When a robot's column reaches the end of its turn, something on it has to push a stop lever against its buffer. That something is this part.

Datum: the vertical axis, at the underside of the reducer flange that turns with the column. The flange is held by M10 screws of class 10.9 from below, in 11 mm holes, every 10° on a 358 mm circle; their heads are 16 mm across and 10 high. You may use longer screws. The reducer's body below the flange has a radius of 162.5 mm, and cables pass from radius 202 outward, or from 195 at 65 mm below the datum. A zeroing gauge on the fixed base stands in our part's path, and reaches up to that same level.

The lever is 25 mm thick, between radii 174 and 199. Its round tip meets our part 55 mm below the datum, from either side. At the drive's peak of 7,800 N m it pushes with 43 kN. The part must not slip or bend. 400 a year.

A force of 43 kN, 55 mm below its seat, calls for hard steel in a simple shape. The part is cut by laser from 25 mm wear plate of 450 HB, with 1 mm to spare on its seat, which is then milled flat. It is drilled through its foot and blackened. The plate stands on edge between radii 167 and 192, clear of both reducer and cables.

A finger 40 mm wide at its root and 28 at its tip hangs 63 mm down. The lever strikes 39 mm below the root: 43 kN × 39 mm / 6,670 mm³ = 250 MPa, far below what this plate bears. The root leaves 3 mm for the screw heads beside it.

The foot is 100 mm wide and 16 high. Two longer M10 screws of the flange's own ring hold it, 62 mm apart; the hit pulls the far one with about 29 kN. A blind hole in the foot fits over the head of the screw between them, and places the part.

That head can't serve as a key against the full 43 kN. Steel on steel, three screws at about 40 kN each, with a friction of 0.15, hold only 18 kN. The other 25 kN would push the head across the 0.5 mm of play in its flange hole, and load its thread past yield. So a diamond-coated friction shim, 0.1 mm thick, lies between foot and bare flange. It has the foot's 100 × 25 mm and its three holes, and is fitted free of oil. The foot's two screws are of class 12.9, tightened by torque and angle to 48 kN each: 2 × 48 kN × 0.5 = 48 kN, which holds the hit without the key. The reducer's designer is asked to keep paint off the flange over those 100 × 25 mm.

The part in CadQuery (millimetres):

```python
"""Stop dog. It is drawn lying flat: x is up, from the underside of the flange, and z outward, from radius 167."""

import math
import cadquery as cq

DRILL_POINT = 0.3
CLEAR = {3: 3.4, 4: 4.5, 5: 5.5, 6: 6.6, 8: 9, 10: 11, 12: 13.5, 16: 17.5, 20: 22}
HEAD = {3: (5.5, 2.5), 4: (7, 3), 5: (8.5, 4), 6: (10, 5), 8: (13, 6), 10: (16, 8), 12: (18, 10), 16: (24, 14)}  # ISO 4762: head, key


def polar(r, angle):
    return r * math.cos(math.radians(angle)), r * math.sin(math.radians(angle))


BOLT_CIRCLE, BOLTS = 358, 36
STOP_PLATE = 25
DOG_R, DOG_FOOT, DOG_FINGER = 167, (100, 16), (40, 28, 63)  # the foot's width and height; the finger's root, tip and reach

# The seat, at x = 0, is milled flat for a diamond-coated friction shim
DOG_OUTLINE = [(-x, side * y / 2) for side in (1, -1) for x, y in [(0, DOG_FOOT[0]), DOG_FOOT[::-1], (DOG_FOOT[1], DOG_FINGER[0]), (DOG_FINGER[2], DOG_FINGER[1])][::side]]
DOG_SCREW_R, DOG_SCREW_Y = polar(BOLT_CIRCLE / 2, 360 / BOLTS)
KEY_HOLE_D, KEY_HOLE_DEPTH = HEAD[10][0] + 0.3, 10.5

key_hole = (
    cq.Workplane("XY", origin=(0, 0, BOLT_CIRCLE / 2 - DOG_R))
    .polyline([
        (0, 0),
        (0, KEY_HOLE_D / 2),
        (-KEY_HOLE_DEPTH, KEY_HOLE_D / 2),
        (-KEY_HOLE_DEPTH - DRILL_POINT * KEY_HOLE_D, 0),
    ])
    .close()
    .revolve(360, (0, 0), (1, 0))
)

dog = (
    cq.Workplane("XY")
    .polyline(DOG_OUTLINE)
    .close()
    .extrude(STOP_PLATE)
    .copyWorkplane(cq.Workplane("YZ"))
    .pushPoints([(y, DOG_SCREW_R - DOG_R) for y in (-DOG_SCREW_Y, DOG_SCREW_Y)])
    .hole(CLEAR[10], DOG_FOOT[1])
    .cut(key_hole)
)

result = dog
```
